Three of these go into each micro rotor head, so we need 60 a year. The part is a stiff skin of the fixed centre that ties a tilting 5.8 mm disc to the motor shaft.

The shaft is 0.69 mm in diameter and is the datum. The disc tilts up to 15° about the X axis, on film that is bare from x = 1.35 to 2.25 on each side and 0.27 mm wide. One long edge of each bare strip belongs to this part, the other to the disc. Both strips must stay on one line through the shaft's centre.

On +Y and -Y the disc also carries rod hinges whose bare film starts at y = ±1.45, and the disc needs a bridge of its own material before them. The motor's torque is 0.16 mN m, with 0.3 at the supply's limit. The part must be locked to the plain shaft against turning, after it has been slid into place.

Both hinges lie on a line through the shaft, so the centre has to reach them from one side and the disc from the other. A T does that. Its bar, 4.5 mm long and about 0.47 mm wide beside the strips, lies on -Y and holds one edge of both. Its stem, 2.4 mm wide and 1.05 mm long, runs up between them, and the shaft passes where bar and stem meet. Past the stem and a 0.15 mm channel, 0.25 mm of disc is left before the nearest rod hinge.

The hole is 0.7 mm, a close slip fit on the 0.69 mm shaft, so it centres the disc. A slot of 1.1 × 0.3 mm crosses it and reaches 0.2 mm beyond on each side. Glue flows in there and keys the part. The peak torque is only 0.3 / 0.35 = 0.9 N at the shaft's surface.

It is phenolic laminate, 0.095 mm, cut by laser with a drilled hole. The hinge edges are shallow, rounded waves that the beam can follow.

CAD program (CadQuery, mm):

```python
"""Centre face. A face of a T that the shaft passes through."""

import cadquery as cq

FACE = 0.095
HINGE_GAP = 0.27
TEETH, TOOTH_DEPTH = 3, 0.06  # rounded, and two kerfs from one to the next, so that the laser can follow them
CHANNEL = 0.15  # one pass of the laser
SHAFT_SIZE = 0.7
BAR_LENGTH, BAR_WIDTH = 4.5, 0.6
STEM_WIDTH, STEM_LENGTH = 2.4, 1.05
HUB_HOLE = SHAFT_SIZE  # drilled: a close slip fit that centres the head on the motor's shaft
KEYWAY_LENGTH, KEYWAY_WIDTH = 1.1, 0.3  # across the shaft: the glue runs through it and keys the T
HINGE_FROM, HINGE_TO = STEM_WIDTH / 2 + CHANNEL, BAR_LENGTH / 2


def tee():
    """The T, with a channel's round end beside the stem and a toothed edge along each flexure."""
    step = (HINGE_TO - HINGE_FROM) / (2 * TEETH)
    y = -HINGE_GAP / 2
    half = (
        cq.Workplane("XY")
        .moveTo(0, STEM_LENGTH)
        .lineTo(STEM_WIDTH / 2, STEM_LENGTH)
        .lineTo(STEM_WIDTH / 2, y)
        .threePointArc(((STEM_WIDTH + CHANNEL) / 2, y - CHANNEL / 2), (HINGE_FROM, y))
    )
    for k in range(2 * TEETH):
        half = half.sagittaArc((HINGE_FROM + (k + 1) * step, y), (-1) ** (k + 1) * TOOTH_DEPTH / 2)
    return (
        half.lineTo(BAR_LENGTH / 2, -BAR_WIDTH)
        .lineTo(0, -BAR_WIDTH)
        .close()
        .extrude(FACE)
        .mirror("YZ", union=True)
    )


def keyway():
    return cq.Workplane("XY").slot2D(KEYWAY_LENGTH, KEYWAY_WIDTH).extrude(FACE)


def make_centre_cap():
    """The T before its hole is drilled. Left without the hole, it is another part, the cap that stops on the shaft's end."""
    return tee().cut(keyway())


hub_hole = cq.Workplane("XY").circle(HUB_HOLE / 2).extrude(FACE)

result = make_centre_cap().cut(hub_hole)
```
